On each side of a walking machine's hip, a ring has to hold a swinging leg's bearing in place along a shaft of 19.96 mm. Taking the bearing's outer face as zero, the inner ring is about 24 mm across, the leg's hub lies flush with it and swings past, and the next hub, fixed to the shaft, begins 48 mm out. Two 4 mm cable housings, 8.6 mm across as a pair, leave the shaft's underside on a 50 mm bend: they cross its surface about 16 mm out, and are 24 mm out when 18 mm below the axis. On top the shaft has a flat for a locking screw, 10 mm long, centred 11 mm out and 9.2 mm above the axis. The ring takes the leg's sideways pushes, must be set against the bearing at assembly, and is needed four times a year.

Only the inner ring may be touched. A nose 22.5 mm across and 2 mm long bears on it and holds the body clear of the swinging hub.

The body is turned from 6061-T6 and bored 20 mm. Its first part is 36 mm across, which gives an M5 set screw 8 mm of wall for its thread. Past 20 mm it narrows to 30 mm.

At 47.5 mm long, the ring has 0.5 mm of room before the next hub, so it can be pushed up to the bearing before it is locked. The housings move outward as they descend. Their slot, 10 × 20 mm through the lower wall, is therefore centred 20 mm from the bearing, beyond the point where they leave the shaft.

The model, in FreeCAD:

```python
"""Hip collar, drawn standing on its nose: z = 0 is the bearing's outer face, +Z runs outward along the shaft, and the machine's up is +Y (LEFT here)."""

import FreeCAD as App
import Part
from FreeCAD import Vector

INNER_Y, OUTER_Y = 42, 126  # four legs at even steps
EDGE = 0.5
HUB_WIDTH = 36
SHAFT_SHOULDER = OUTER_Y - HUB_WIDTH / 2
COLLAR_D, COLLAR_WAIST, COLLAR_RING = 36, 30, 20
COLLAR_NOSE, COLLAR_NOSE_LENGTH, COLLAR_BORE, COLLAR_SCREW = 22.5, 2, 20, 11
COLLAR_PLAY = 0.5  # room to set each collar against its bearing
COLLAR_Y = INNER_Y + HUB_WIDTH / 2
COLLAR_LENGTH = SHAFT_SHOULDER - COLLAR_Y - COLLAR_PLAY
CABLE_SLOT = 10
CABLE_SLOT_LENGTH = 20
COLLAR_SLOT_Y = 80
LEFT = Vector(0, 1, 0)
RIGHT = Vector(0, -1, 0)
UP = Vector(0, 0, 1)


def tapped(at, out, size, depth):
    """The thread's full diameter, open at that depth."""
    return Part.makeCylinder(size / 2, depth, at, -out)


def half_section(*points):
    """Half of a turned piece, as (radius, z) corners."""
    corners = [Vector(x, 0, z) for x, z in points]
    return Part.Face(Part.makePolygon(corners + corners[:1]))


def cable_slot(z):
    """The way by which both cables enter the hip shaft from below."""
    r = CABLE_SLOT / 2
    h = CABLE_SLOT_LENGTH / 2
    low, high = z - h + r, z + h - r
    edges = [
        Part.LineSegment(Vector(r, 0, low), Vector(r, 0, high)).toShape(),
        Part.Arc(Vector(r, 0, high), Vector(0, 0, z + h), Vector(-r, 0, high)).toShape(),
        Part.LineSegment(Vector(-r, 0, high), Vector(-r, 0, low)).toShape(),
        Part.Arc(Vector(-r, 0, low), Vector(0, 0, z - h), Vector(r, 0, low)).toShape(),
    ]
    return Part.Face(Part.Wire(edges))


COLLAR_HOLES = [tapped(Vector(0, COLLAR_D / 2, COLLAR_SCREW), LEFT, 5, (COLLAR_D - COLLAR_BORE) / 2 + 1)]


def make_hip_collar():
    b, n, r, w = COLLAR_BORE / 2, COLLAR_NOSE / 2, COLLAR_D / 2, COLLAR_WAIST / 2
    section = half_section((b, 0), (n, 0), (n, COLLAR_NOSE_LENGTH), (r - EDGE, COLLAR_NOSE_LENGTH), (r, COLLAR_NOSE_LENGTH + EDGE),
                           (r, COLLAR_RING - EDGE), (r - EDGE, COLLAR_RING), (w, COLLAR_RING),
                           (w, COLLAR_LENGTH - EDGE), (w - EDGE, COLLAR_LENGTH), (b, COLLAR_LENGTH))
    collar = section.revolve(Vector(0, 0, 0), UP, 360)
    collar = collar.cut(cable_slot(COLLAR_SLOT_Y - COLLAR_Y).extrude(RIGHT * COLLAR_D))
    for hole in COLLAR_HOLES:
        collar = collar.cut(hole)
    return collar.removeSplitter()


result = make_hip_collar()
Part.show(result)
```
